Two grippers work back to back on a robot's wrist, with a chip-blowing nozzle between them. One block carries all three. Datum: the tool flange's face, z forward; the grippers face ±x.

- Rear: an adapter's face at z 12, with a 31.47 mm spigot 4 mm long. Four M6×35 screws on a 50 mm circle at 45° reach z −10. A 6 mm dowel at 0° ends at z 17.
- Grippers: 82 by 50 mm, seated at x ±42, centred at z 66. M5 screws at z 66 ±34, y ±19, entering 10 mm.
- Nozzle: M20×1.5 at y −28, z 66. It draws room air from the y 28 side, and takes compressed air at z 30 on its own face.
- Air supply fitting: M10×1 at y 28, z 30.
- Hose bracket: two M4 screws at x ±6, y 28, z 100, entering 7 mm.
- Tool with parts: 10 kg, so keep it light. Coolant and chips. 150 a year.

Six neighbours meet here at right angles, so one milled piece of 6061-T6 holds them truer than a bolted frame. It is hard anodised against chips. The outside is 84 by 56 by 95 mm.

A window 40 by 54 mm goes right through from gripper to gripper. It removes 40 × 54 × 84 mm³ less its rounded corners, about 0.48 kg of payload, and leaves 8 mm side walls, but only 4.8 mm where the screws' counterbores groove them. It is also the nozzle's air way: room air enters by a 24 mm hole opposite the nozzle, and some by the four counterbores, which open into the window from the front; it crosses the window and leaves through the nozzle's thread. Compressed air crosses behind the window in a 6 mm drilling, so no hose lies inside.

The M6 screws go in from the front, down 11 mm counterbores, and seat on 13 mm of metal. With the 12 mm adapter that leaves 10 mm of thread in the flange. The gripper screws stand ahead of and behind the window, in solid metal. A 31.5 mm recess centres the block on the adapter.

CAD program (build123d, mm):

```python
"""Gripper block."""

import math
from dataclasses import dataclass
from functools import cache
from build123d import *

EDGE = 0.5  # lead-in on spigots and bores
PITCH = {3: 0.5, 4: 0.7, 5: 0.8, 6: 1, 8: 1.25, 10: 1.5}
CLEAR = {3: 3.4, 4: 4.5, 5: 5.5, 6: 6.6, 8: 9, 10: 11}
HEAD = {3: 5.5, 4: 7, 5: 8.5, 6: 10, 8: 13, 10: 16}
ISO_CIRCLE = 50
ISO_PILOT = 31.5
ADAPTER_T = 12
BLOCK_H, BLOCK_W, BLOCK_END, GRIP_Z, BLOCK_ROOM, BLOCK_SEAT = 84, 56, 107, 66, (40, 54), 13
GRIPPER_SCREWS = (34, 19)
BLAST_Z = 30
BLAST_THREAD = (10, 1)
INTAKE = 24
AMPLIFIER_THREAD = (20, 1.5)
STAY_T = 3
STAY_SCREWS = (6, 100)
SCREWS = 8
PHASE = 22.5
ON_FLOOR = (Align.CENTER, Align.CENTER, Align.MIN)
FLIP = Rot(180, 0, 0)


def facing(at, way):
    return Plane(at, z_dir=way).location


def circle(d, z, count=SCREWS, start=PHASE, down=False):
    """Places on a bolt circle, facing up or down."""
    return [Rot(0, 0, start + 360 * k / count) * Pos(d / 2, 0, z) * (FLIP if down else Location()) for k in range(count)]


def four(x, y):
    return [(i * x, j * y) for i in (-1, 1) for j in (-1, 1)]


def half_section(points):
    with BuildSketch(Plane.XZ) as section:
        Polygon(*points, align=None)
    return section.sketch


def turned(points):
    with BuildPart() as part:
        revolve(half_section(points), Axis.Z)
    return part.part


@dataclass
class Holes:
    """Like holes; each place lies at a mouth and its z points out of the work.
    kind: plain (through), thread (through), tap (blind), flat (counterbore), ream (blind) or sink (countersink)."""
    kind: str
    d: float
    depth: float
    places: list
    pitch: float = 0
    over: float = 0  # metal that may stand above the mouth

    @property
    def lead(self):
        return self.pitch or PITCH[self.d]

    @property
    def drill(self):
        return self.d - self.lead if self.kind in ("tap", "thread") else self.d - 0.2 if self.kind == "ream" else self.d

    @property
    def drill_depth(self):
        return self.depth + (2.5 * self.lead if self.kind == "tap" else 1 if self.kind == "ream" else 0)

    def shape(self):
        r, core = self.d / 2, self.drill / 2
        if self.kind == "sink":
            return turned([(0, 0), (r, 0), (0, -r)])
        floor = [(core, -self.depth), (core, -self.drill_depth), (0, -self.drill_depth - core * math.tan(math.radians(20)))] if self.kind in ("tap", "ream") else [(0, -self.depth)]
        return turned([(0, self.over), (r, self.over), (r, -self.depth), *floor])

    def threads(self):
        return [{"male": False, "d": self.d, "pitch": self.lead, "from": list(p.position), "to": list((p * Pos(0, 0, -self.depth)).position)} for p in self.places if self.kind in ("tap", "thread")]


def bore(patterns):
    """Cuts the patterns of holes into the part that is being built."""
    for holes in patterns:
        shape = holes.shape()
        with Locations(*holes.places):
            add(shape, mode=Mode.SUBTRACT)


def tap_depth(d, grip):
    return grip + 2 * PITCH[d]


def gripper_place(side):
    """A gripper's seat on the block: its z points away from the block, its x along the stroke and its y along the block's +y."""
    return Plane((side * BLOCK_H / 2, 0, GRIP_Z), (0, 0, -side), (side, 0, 0)).location


AMPLIFIER_PLACE = Plane((0, -BLOCK_W / 2, GRIP_Z), (0, 0, -1), (0, -1, 0)).location
BLAST_PLACE = Plane((0, BLOCK_W / 2, BLAST_Z), (1, 0, 0), (0, 1, 0)).location
BLOCK_WALL, BLOCK_CORNER = (BLOCK_W - BLOCK_ROOM[0]) / 2, 8.5


def stay_screws(lift=0):
    return [facing((side * STAY_SCREWS[0], BLOCK_W / 2 + lift, STAY_SCREWS[1]), (0, 1, 0)) for side in (-1, 1)]


def block_holes():
    return [Holes("flat", HEAD[6] + 1, BLOCK_END - ADAPTER_T - BLOCK_SEAT, circle(ISO_CIRCLE, BLOCK_END, 4, 45)),
            Holes("plain", CLEAR[6], BLOCK_SEAT, circle(ISO_CIRCLE, ADAPTER_T, 4, 45, True)), Holes("flat", 6.1, 8, circle(ISO_CIRCLE, ADAPTER_T, 1, 0, True)),
            Holes("tap", BLAST_THREAD[0], 10, [BLAST_PLACE], BLAST_THREAD[1]), Holes("plain", 6, BLOCK_W, [BLAST_PLACE]),
            Holes("plain", INTAKE, BLOCK_WALL, [facing((0, BLOCK_W / 2, GRIP_Z), (0, 1, 0))]),
            Holes("tap", 5, tap_depth(5, 10), [gripper_place(s) * Pos(x, y) for s in (-1, 1) for x, y in four(*GRIPPER_SCREWS)]),
            Holes("thread", AMPLIFIER_THREAD[0], BLOCK_WALL, [AMPLIFIER_PLACE], AMPLIFIER_THREAD[1]), Holes("tap", 4, tap_depth(4, 10 - STAY_T), stay_screws())]


@cache
def make_gripper_block():
    with BuildPart() as part:
        with Locations((0, 0, ADAPTER_T)):
            Box(BLOCK_H, BLOCK_W, BLOCK_END - ADAPTER_T, align=ON_FLOOR)
        with BuildSketch(Plane.YZ):
            with Locations((0, GRIP_Z)):
                RectangleRounded(*BLOCK_ROOM, BLOCK_CORNER)
        extrude(amount=BLOCK_H / 2, both=True, mode=Mode.SUBTRACT)
        revolve(half_section([(0, ADAPTER_T), (ISO_PILOT / 2 + EDGE, ADAPTER_T), (ISO_PILOT / 2, ADAPTER_T + EDGE), (ISO_PILOT / 2, ADAPTER_T + 5), (0, ADAPTER_T + 5)]), Axis.Z, mode=Mode.SUBTRACT)
        bore(block_holes())
    return part.part


result = make_gripper_block()
```
